Please design the arm that carries the left rear motor of a quadcopter and folds forward by 117.5° for the bag. All sizes are in mm from the hinge axis at the arm's underside, with X toward the motor and Y rearward when open.

The hinge is a 5.8 post tapering 0.5° a side. Near it a shell edge passes 10.1 above the datum; its outer face crosses the open arm from X 5.9 at Y −1.1 to X 7.8 at Y 8.7. A sprung ring with two 40° teeth, 8.2 across, bears down at height 8 and must keep the arm on its stops, which are the body's edge behind the root when open and the hull's front corner when folded. Folded, the arm lies beside the hull: from X 15 to 72 the hull's side stands 5.5 from the axis on the −Y side, then rounds away toward the nose, and the arm closes on it by 2°.

The motor stands upright at (77.5, 6.5), seat 4.4 up, two M1.6 screws 10 apart, thrust 1.4 N. A light shines rearward at X 40.7 through 12.6 × 3.2. Five 0.8 wires run inside, over a separate bottom plate. We build 60,000 a year.

The folded position shapes this arm. A 9.8 mm beam centred on the hinge would reach 4.9 + 2.5 = 7.4 mm toward the hull at X 72, and the hull is at 5.5. Setting the beam 3.8 mm to the other side brings that to 3.6 mm. The motor pod bulges past the beam where the hull rounds away. It is drawn barely 0.1 mm clear of that corner, and the ring presses it home: the corner is the folded stop.

At the root the arm drops from 12.6 to 9.8 mm, which passes under the shell edge with 0.3 mm to spare. The ramp up from the root starts only beyond that edge: on the rearward side it begins at X 8.0, 0.2 mm outside the shell's face at X 7.8. With the step 0.8 mm nearer the hinge, the ramp would begin at X 7.2, be 10.4 mm high at the shell's face, and strike the edge by 0.3 mm before the arm is fully open.

Thrust bends the hinge with only 1.4 N × 78 mm = 0.11 N·m. PC-ABS is chosen for the notches that the ring's teeth work in. These lie 7° past each stop, so the ring holds the arm firmly home.

The beam is an injection-moulded channel with 1.1 mm walls, open below for wires and core, and braced by seven diagonal ribs. The pod round the motor is 20.3 mm across.

CAD program (CadQuery, mm):

```python
"""Rear left arm. The functions draw its right-hand twin, with Y forward; the last line mirrors it, so that Y points rearward."""

import math
import cadquery as cq

WALL = 1.2  # shells
THIN = 1.1  # arms, ribs and small mouldings
DRAFT = 0.7  # ribs, bosses and hidden walls
SMALL_PILOT = 1.1
SMALL_BOSS = 3.2

FOLD = 117.5
REACH = 77.5
JOG = -3.8  # the beam's middle beside the pivot
HIGH = 12.6
KNUCKLE = 9.8  # height of the root
RAMP = 1.6  # run of the step down to the root
ARM_W, ARM_DRAFT, ARM_EDGE, ARM_ROOF = 9.8, 1.2, 1.1, 1.4
STEP_X, STEP_SKEW = 15.4, 47  # the ramp starts outside the shell's face when the arm is open
GROOVE_X, GROOVE_L, GROOVE_W, GROOVE_DEEP = 37.5, 29, 1.9, 0.4
POD_R, POD_H, POD_OFFSET, POD_FLOOR, SCOOP_R = 10.15, 8, -2.7, 4.4, 14
POD_X, POD_Y = REACH, JOG + POD_OFFSET
KNUCKLE_R = 5.5
KNUCKLE_RIB = (135, 1.2, 0.4)  # angle from the arm, width, height
WINDOW_X, WINDOW_L, WINDOW_H = 40.7, 12.6, 3.2
COVER_SCREWS, COVER_WELL = (12.5, 60), 2.5
BRACES, BRACE_PITCH, BRACE_Z = 7, 7.9, 6.8  # diagonal ribs against twist
POST_D = 5.8
POST_PLAY = 0.05
POST_DRAFT = 0.5
DETENT_FACE = 8
CAM_D = 8.2
CAM_TOOTH = 0.9
TOOTH_TIP, TOOTH_RAMP = 5, 19.5  # half angle of the tip, and degrees for each mm of a 40 degree flank; teeth and keys are greased
OVER_CENTRE = 7  # each notch lies so far past its stop: the spring presses the arm against the stop
MOTOR_PCD = 10


def tan(degrees):
    return math.tan(math.radians(degrees))


def turned(body, angle):
    return body.rotate((0, 0, 0), (0, 0, 1), angle)


def post(d, z0, z1, draft=DRAFT):
    """A boss or a cored hole, d across at z1 and wider toward its root at z0."""
    height = abs(z1 - z0)
    root = d / 2 + height * tan(draft)
    return cq.Workplane(obj=cq.Solid.makeCone(root, d / 2, height, cq.Vector(0, 0, z0), cq.Vector(0, 0, z1 - z0)))


def rib(x0, x1, y0, y1, z0, z1):
    """A drafted rib that has these sizes at its tip z1 and its root at z0."""
    height = abs(z1 - z0)
    grow = 2 * height * tan(DRAFT)
    root = cq.Plane(((x0 + x1) / 2, (y0 + y1) / 2, z0), (1, 0, 0), (0, 0, z1 - z0))
    return cq.Workplane(root).rect(x1 - x0 + grow, y1 - y0 + grow).extrude(height, taper=DRAFT)


def post_d(z):
    return POST_D - 2 * z * tan(POST_DRAFT)


def arm_plan(inset=0):
    half = ARM_W / 2 - inset
    beam = [(0, inset - 4.6), (5.5 + inset / 3, JOG - half), (REACH, JOG - half), (REACH, JOG + half), (0, JOG + half)]
    return (
        cq.Sketch()
        .polygon(beam + beam[:1])
        .circle(KNUCKLE_R - inset)
        .push([(POD_X, POD_Y)])
        .circle(POD_R - inset)
        .reset()
        .clean()
        # beam to pod
        .vertices(cq.selectors.BoxSelector((60, -20, -1), (REACH - 2, 20, 1)))
        .fillet(6 + inset)
        .reset()
        # bend of the beam
        .vertices(cq.selectors.BoxSelector((5, -9, -1), (7, -5, 1)))
        .fillet(3.5 - inset)
        .reset()
        # beam to knuckle
        .vertices(cq.selectors.BoxSelector((0, -6, -1), (5.6, 2, 1)))
        .fillet(3 + inset)
        .reset()
    )


def step(wall=0):
    """What is missing above the root, where the arm passes under the shell."""
    drop = HIGH - KNUCKLE
    profile = [(-40, KNUCKLE), (-RAMP, KNUCKLE), (RAMP, HIGH + drop), (-40, HIGH + drop)]
    cut = (
        cq.Workplane("XZ", origin=(0, 40, 0))
        .polyline([(x + wall * 0.6, z - wall) for x, z in profile])
        .close()
        .extrude(80)
    )
    return turned(cut, -STEP_SKEW).translate((STEP_X, JOG, 0))


def scoop(wall=0):
    """The hollow sweep round the motor's bell."""
    rim, top = POD_R + 0.3 + wall * 0.6, SCOOP_R + wall + 0.2
    return (
        cq.Workplane("XZ")
        .moveTo(rim, POD_H - wall)
        .sagittaArc((top, HIGH + 0.6), -0.7)
        .lineTo(0, HIGH + 0.6)
        .lineTo(0, POD_H - wall)
        .close()
        .revolve(360, (0, 0, 0), (0, 1, 0))
        .translate((POD_X, POD_Y, 0))
    )


def detent_teeth(d, over=0):
    """Two teeth along X, d across, that point down from z = 0. Their flanks are helical, and run on by over at both ends."""
    sections = []
    for z in (-CAM_TOOTH - over, -CAM_TOOTH / 2, over):
        half = tan(TOOTH_TIP + (z + CAM_TOOTH) * TOOTH_RAMP)
        corners = [cq.Vector(x, y * x * half, z) for x, y in ((2, -1), (5, -1), (5, 1), (2, 1))]
        sections.append(cq.Wire.makePolygon(corners, close=True))
    rim = cq.Workplane(origin=(0, 0, -2)).circle(d / 2).extrude(4)
    tooth = cq.Workplane(obj=cq.Solid.makeLoft(sections)).intersect(rim)
    return tooth.union(turned(tooth, 180))


def arm_skin():
    angle, wide, proud = KNUCKLE_RIB
    knuckle_rib = (
        cq.Workplane(origin=(KNUCKLE_R + (proud - 1) / 2, 0, 0))
        .rect(proud + 1, wide)
        .extrude(KNUCKLE, taper=ARM_DRAFT)
    )
    groove = (
        cq.Workplane(origin=(GROOVE_X, JOG + 0.3, HIGH))
        .slot2D(GROOVE_L, GROOVE_W)
        .extrude(-GROOVE_DEEP, taper=10)
    )
    skin = (
        cq.Workplane()
        .placeSketch(arm_plan())
        .extrude(HIGH, taper=ARM_DRAFT)
        .faces(">Z")
        .edges()
        .fillet(ARM_EDGE)
        .union(turned(knuckle_rib, angle))
        .cut(step())
        .cut(scoop())
        .cut(post(2 * (POD_R - 1.25 + tan(DRAFT)), POD_H + 1, POD_FLOOR).translate((POD_X, POD_Y, 0)))
        .cut(groove)
    )
    # Seat of the detent cam, notched at the open and the folded place
    skin = skin.cut(post(CAM_D + 0.35, HIGH, DETENT_FACE))
    for angle in (OVER_CENTRE, -FOLD - OVER_CENTRE):
        skin = skin.cut(turned(detent_teeth(CAM_D + 0.2, 0.04), angle).translate((0, 0, DETENT_FACE)))
    return skin


def sleeve():
    """Round the post, but for the wires' side."""
    flank = (
        cq.Workplane(origin=(0, 0, HIGH))
        .polyline([(0.9, -1.8), (4.1, -1.8), (4.1, 6), (-3.78, 6)])
        .close()
        .offset2D((HIGH - WALL) * tan(DRAFT), "intersection")
        .extrude(WALL - HIGH, taper=DRAFT)
    )
    return rib(-6, 3, -0.3, 6, HIGH, WALL).union(flank)


def arm_room():
    """The channel for the wires, less its bosses, with the notches in its walls."""
    room = (
        cq.Workplane()
        .placeSketch(arm_plan(THIN))
        .extrude(HIGH - ARM_ROOF, taper=ARM_DRAFT)
        .cut(step(WALL))
        .cut(scoop(WALL))
        .cut(post(2 * KNUCKLE_R + 0.4, HIGH, DETENT_FACE - 1.8))
        .cut(post(2 * POD_R - 0.3 + 2 * tan(DRAFT), HIGH, POD_FLOOR - WALL).translate((POD_X, POD_Y, 0)))
        .cut(rib(7.9, 10, -3, 3, POD_FLOOR, WALL).translate((POD_X, POD_Y, 0)))  # the cover's end bears here
    )
    for k in range(BRACES):
        brace = turned(rib(-6.2, 6.2, -0.47, 0.47, HIGH, BRACE_Z), 45 * (-1) ** k)
        room = room.cut(brace.translate((COVER_SCREWS[1] - k * BRACE_PITCH, JOG, 0)))
    for x in COVER_SCREWS:
        room = room.cut(post(SMALL_BOSS - 0.2, HIGH, COVER_WELL).translate((x, JOG, 0)))
        room = room.union(cq.Workplane(origin=(x, JOG, COVER_WELL - 1)).circle(SMALL_PILOT / 2).extrude(5.6))
    return (
        room
        .cut(sleeve())  # carries the arm's moment to the post, and backs the cover
        .union(post(post_d(DETENT_FACE - 1.8) + 2 * POST_PLAY + 0.02, 0, DETENT_FACE - 1.8, 0.55))
        .union(rib(-KNUCKLE_R - 1, -2.9, -2.9, -0.3, -1, DETENT_FACE - 2.2))  # the wires leave here
        .union(rib(-WINDOW_L / 2, WINDOW_L / 2, -1, 2, -1, WINDOW_H).translate((WINDOW_X, JOG - ARM_W / 2, 0)))
    )


def arm_shell():
    bore = cq.Workplane(origin=(0, 0, 5)).circle(post_d(DETENT_FACE - 1.8) / 2 + POST_PLAY).extrude(HIGH - 5)
    # motor screws, shaft end and leads
    floor = cq.Workplane(origin=(POD_X, POD_Y, 2))
    shaft_end = floor.circle(1.6).extrude(POD_FLOOR - 1)
    screws = floor.pushPoints([(0, MOTOR_PCD / 2), (0, -MOTOR_PCD / 2)]).circle(0.9).extrude(POD_FLOOR - 1)
    leads = (
        cq.Workplane(origin=(POD_X - 6.1, POD_Y, 2))
        .rect(4, 4.2)
        .extrude(POD_FLOOR - 1)
        .edges("|Z")
        .fillet(1)
    )
    return (
        arm_skin()
        .cut(arm_room())
        .cut(bore)  # runs on the post
        .cut(shaft_end)
        .cut(screws)
        .cut(leads)
    )


result = arm_shell().mirror("XZ", (0, 0, 0))
```
